This cover closes the crankcase of a single-cylinder engine and carries an alternator. From the crankshaft's axis on the joint face, z outward, the case's opening has corners (−45, −100), (72, −100), (104, −62), (101, −32), (44, 89), (−40, 92), (−63, 55), (−63, −30) and (−45, −56). M8 bolts enter at (−51, −96), (−68.5, 0), (−28, 99), (35, 98), (103, −18) and (86, −96), and 6 mm dowels at (−59, 74) and (108, −46). It holds a 6205 bearing from z −4.5, a 41.25 x 6 mm shaft seal ending at z 18.5, and a 14 mm camshaft journal at (50.3, −42.8), from z −6.5 to 7.8. A 160 mm stator starts at z 95.5, drawn up by four M6 bolts on a 90 mm radius, at 45°. Inside, a 144 mm fan at z 33 to 58 blows outward; fingers must stay out. Firing loads the bearing with 9.6 kN. Yearly need: 50,000.

Bearing, camshaft and stator must share one alignment, so a single casting holds all three: a 5 mm plate over the case, with a round bell standing on it. It is aluminium A356 from a gravity die, with 1.1 mm of stock on the joint and the stator's seat. Walls have at least 1° of draft. The bell's wall thickens from under 6 mm near its mouth to nearly 9 mm at the plate.

The bearing sits in a 62 mm boss. Its pressure is 9,600 / (52 × 15) = 12 MPa. The seat is 15.2 mm deep, which leaves the bearing 0.2 mm of end float.

A 3 mm deep spigot centres the stator, and lugs on the bell take its bolts. The case bolt at (−68.5, 0) falls inside the bell, so a 19.5 mm way is kept open for its socket.

The fan's air leaves through 80 drilled holes of 6 mm, too small for a finger.

CAD program (CadQuery, mm):

```python
"""Case cover. z = 0 is the cylinder's middle, so the joint face lies at z = 46.5."""

from math import acos, cos, radians, sin, sqrt, tan
import cadquery as cq

TILT = 25
END_FLOAT = 0.2
CASE_FACE = 46
CASE_ROOF = 78
CASE_GASKET = 0.5
STOCK = 1.1
BEARING_Z = 42
BEARING_SEAT = 51.98
SEAL_SEAT = 41
COVER_TOP = 54
BELL_END = 145
CASE_BOLTS = [(-51, -96), (-68.5, 0), (-28, 99), (35, 98), (103, -18), (86, -96)]
DOWELS = [(-59, 74), (108, -46)]
MODULE, PINION, WHEEL = 2, 22, 44
CENTRES = MODULE * (PINION + WHEEL) / 2
CAMSHAFT = 14
PUSHROD_Y = 60
STATOR_D = 160
SPIGOT = 3
TIE_R = 90
Z = cq.Vector(0, 0, 1)
PITCH = {3: 0.5, 4: 0.7, 5: 0.8, 6: 1, 8: 1.25, 10: 1.25, 14: 1.25, 16: 1.5}


def polar(r, angle):
    return r * cos(radians(angle)), r * sin(radians(angle))


def rect(width, height, r=0, at=(0, 0)):
    """The corners (x, y, radius) of a rectangle, anticlockwise like every list of corners."""
    return [(at[0] + a * width / 2, at[1] + b * height / 2, r) for a, b in ((-1, -1), (1, -1), (1, 1), (-1, 1))]


def lug(at, d, reach):
    """A round boss that runs on by reach, away from the origin or toward it."""
    centre = cq.Vector(*at)
    out = centre.normalized()
    side = Z.cross(out)
    spots = [(centre + out * x + side * y, r) for x, y, r in rect(d + abs(reach), d, d / 2, (reach / 2, 0))]
    return [(p.x, p.y, r) for p, r in spots]


def corners(points):
    """Each corner, its radius, and the ways in and out of it."""
    spots = [cq.Vector(x, y) for x, y, _ in points]
    for p, before, here, after in zip(points, spots[-1:] + spots, spots, spots[1:] + spots[:1]):
        yield here, p[2], (here - before).normalized(), (after - here).normalized()


def inset(points, d):
    moved = []
    for p, r, a, b in corners(points):
        p = p + Z.cross(a + b) * (d / (1 + a.dot(b)))
        moved.append((p.x, p.y, r and max(r - d * (1 if a.cross(b).z > 0 else -1), 0.3)))
    return moved


def outline(points, z):
    """The wire through a list of corners, at height z."""
    arcs, edges = [], []
    for p, r, a, b in corners(points):
        half = acos(min(a.dot(b), 1)) / 2
        if r:
            middle = p + (b - a).normalized() * (r * (1 / cos(half) - 1))
            arcs.append((p - a * (r * tan(half)), middle, p + b * (r * tan(half))))
        else:
            arcs.append((p,))
    for arc, following in zip(arcs, arcs[1:] + arcs[:1]):
        if len(arc) == 3:
            edges.append(cq.Edge.makeThreePointArc(*arc))
        if (following[0] - arc[-1]).Length > 1e-5:
            edges.append(cq.Edge.makeLine(arc[-1], following[0]))
    return cq.Wire.assembleEdges(edges).moved(cq.Location(cq.Vector(0, 0, z)))


def prism(points, z0, z1, draft):
    """Extrudes an outline from z0 to z1, narrowing by the draft."""
    end = inset(points, abs(z1 - z0) * tan(radians(draft)))
    return cq.Workplane(obj=cq.Solid.makeLoft([outline(points, z0), outline(end, z1)], True))


def pegs(spots, d, z0, z1, draft):
    """Round bosses or holes from z0, where they are d across, to z1."""
    length = abs(z1 - z0)
    way = cq.Vector(0, 0, 1 if z1 > z0 else -1)
    cone = cq.Solid.makeCone(d / 2, d / 2 - length * tan(radians(draft)), length, cq.Vector(0, 0, z0), way)
    return cq.Workplane("XY").pushPoints(spots).eachpoint(lambda loc: cone.moved(loc))


def peg(d, z0, z1, draft):
    return pegs([(0, 0)], d, z0, z1, draft)


def bore(d, z0, z1):
    return cq.Workplane("XY", origin=(0, 0, z0)).circle(d / 2).extrude(z1 - z0)


def hole(at, way, d, depth, kind="drill"):
    """A machined hole: kind is drill, ream or tap."""
    r, end = ((d - PITCH[d]) / 2, depth + 2 * PITCH[d]) if kind == "tap" else (d / 2, depth)
    steps = [(d / 2, depth), (r, depth)] if kind == "tap" else []
    profile = [(0, -0.5), (d / 2, -0.5), *steps, (r, end), (0, end + 0.6 * r)]
    tool = cq.Workplane("XZ").polyline(profile).close().revolve(360, (0, 0), (0, 1))
    return tool.val().moved(cq.Plane(origin=at, normal=way).location)


BARREL = cq.Plane(origin=(0, 0, 0), xDir=(0, 0, 1), normal=(*polar(1, TILT), 0))  # its z runs along the cylinder's bore


def in_barrel(along, down):
    """A point of the engine's section, from its place along the bore and below it."""
    return BARREL.toWorldCoords((0, down, along)).toTuple()[:2]


CAM_ALONG = sqrt(CENTRES**2 - PUSHROD_Y**2)
CAM = in_barrel(CAM_ALONG, PUSHROD_Y)
TIE_BOLTS = [polar(TIE_R, 45 + 90 * k) for k in range(4)]
CASE_ROOM = [(-45, -100, 8), (72, -100, 25), (104, -62, 25), (*in_barrel(CASE_ROOF, 72), 10), (*in_barrel(CASE_ROOF, -62), 10),
             (-40, 92, 14), (-63, 55, 20), (-63, -30, 20), (-45, -56, 10)]
COVER_FACE = CASE_FACE + CASE_GASKET


def cover_casting():
    """Closes the crankcase; its bell carries the stator."""
    foot, end = COVER_FACE - STOCK, BELL_END + STOCK
    floor = BEARING_Z + 15 - STOCK
    p = (
        prism(inset(CASE_ROOM, -4.2), foot, COVER_TOP, 2)
        .union(pegs(CASE_BOLTS, 18, foot, COVER_TOP, 2))
        .union(pegs(DOWELS, 14, foot, COVER_TOP, 2))
        .union(peg(172, foot, end, 1))
    )
    for at in TIE_BOLTS:
        p = p.union(prism(lug(at, 17, -10), foot, end, 1))
    return (
        p.cut(peg(157.4, end, COVER_TOP, 1))
        .cut(pegs(CASE_BOLTS[1:2], 19.5, COVER_TOP, end, -1))  # room for the socket
        .cut(prism(CASE_ROOM, foot, COVER_TOP - 5, 5))
        .union(peg(62, COVER_TOP - 4, BEARING_Z, 3))
        .union(peg(62, COVER_TOP, 60, 3))
        .union(peg(52, 60, 65, 3))
        .union(pegs([CAM], 24, COVER_TOP - 4, 40.3, 3))
        .union(prism(lug(CAM, 24, 7), COVER_TOP - 1, 63, 3))
        .cut(peg(BEARING_SEAT - 2 * STOCK, BEARING_Z, floor, 2))
        .cut(peg(SEAL_SEAT - 2 * STOCK, floor, 65, 2))
        .cut(pegs([CAM], 13, 40.3, 54, 3))
    )


COVER_HOLES = [
    *[hole((*xy, COVER_FACE), (0, 0, 1), 8.5, 8) for xy in CASE_BOLTS],
    *[hole((*xy, COVER_FACE), (0, 0, 1), 6.05, 8, "ream") for xy in DOWELS],
    *[hole((*xy, BELL_END + STOCK), (0, 0, -1), 6, 15, "tap") for xy in TIE_BOLTS],
    hole((*CAM, 40.3), (0, 0, 1), CAMSHAFT, 15, "ream"),
    # The rotor's fan blows out here; no finger passes
    *[hole((*polar(86, angle), z), (*polar(-1, angle), 0), 6, 11) for angle in (*range(-120, -59, 6), *range(-24, 25, 6)) for z in range(80, 108, 9)],
]

bell_facing = cq.Workplane("XY", origin=(0, 0, BELL_END)).rect(300, 300).extrude(2)
joint_facing = cq.Workplane(
    obj=cq.Solid.extrudeLinear(
        outline(rect(300, 300), COVER_FACE),
        [outline(inset(CASE_ROOM, 3), COVER_FACE)],
        cq.Vector(0, 0, -2),
    )
)

result = (
    cover_casting()
    .cut(bell_facing)
    .cut(joint_facing)
    .cut(bore(BEARING_SEAT, BEARING_Z, BEARING_Z + 15 + END_FLOAT))
    .cut(bore(SEAL_SEAT, BEARING_Z, 65))
    .cut(bore(STATOR_D, BELL_END - SPIGOT, BELL_END))
    .cut(cq.Workplane("XY").newObject(COVER_HOLES))
)
```
